Each flow sensor must carry its type, serial number and calibration factor where a technician can read them. The only free surface is the sensor's PFA measuring tube, a plain cylinder 15 mm in diameter, with 35 mm of its length available. Welds there are flush. The tube can reach 60 °C; the label may be splashed with water and meets acid vapour, but never the liquid inside. It goes on after calibration and must not need heat or tools. 2,000 a year.

A flat plate won't sit on a 15 mm cylinder, so the label is a thin film that bends round it: white self-adhesive polyester, 0.1 mm thick, cut to shape on its liner.

It is 18 mm wide, about half the free length, and 55 mm long: it goes once round the tube, which takes 47 mm, and its last 8 mm lie on its own start. That gives some 47 mm of print length. The first 8 mm get covered, so they stay blank.

The weak point is grip. Adhesive only clings to PFA, so a label that stopped short of its own start could peel off. The large wrapped area helps, but the serial number should also be kept in our records. Records can't tell which sensor has lost its label, though, and that is why the ends overlap. There the adhesive grips the film itself, and the closed loop stays on the tube even if it lets go of the PFA.

The model, in FreeCAD:

```python
"""Data label."""

import FreeCAD as App
import Part
from FreeCAD import Vector

TUBE_D = 15
FILM = 0.1
LABEL_W = 18
LABEL_WRAP = 420  # degrees; the last 60 are the overlap, 8 mm long

base = Vector(0, 0, -LABEL_W / 2)
axis = Vector(0, 0, 1)
# Once round the tube, then a second layer where the film lies on its own start
label = Part.makeCylinder(TUBE_D / 2 + FILM, LABEL_W, base, axis)
label = label.fuse(Part.makeCylinder(TUBE_D / 2 + 2 * FILM, LABEL_W, base, axis, LABEL_WRAP - 360))
label = label.cut(Part.makeCylinder(TUBE_D / 2, LABEL_W, base, axis))

# Centre the overlap on -Y, then lay the label along Y with the overlap at the bottom
label.rotate(Vector(0, 0, 0), Vector(0, 0, 1), 90 - LABEL_WRAP / 2)
label.rotate(Vector(0, 0, 0), Vector(1, 0, 0), 90)

result = label
Part.show(result)
```
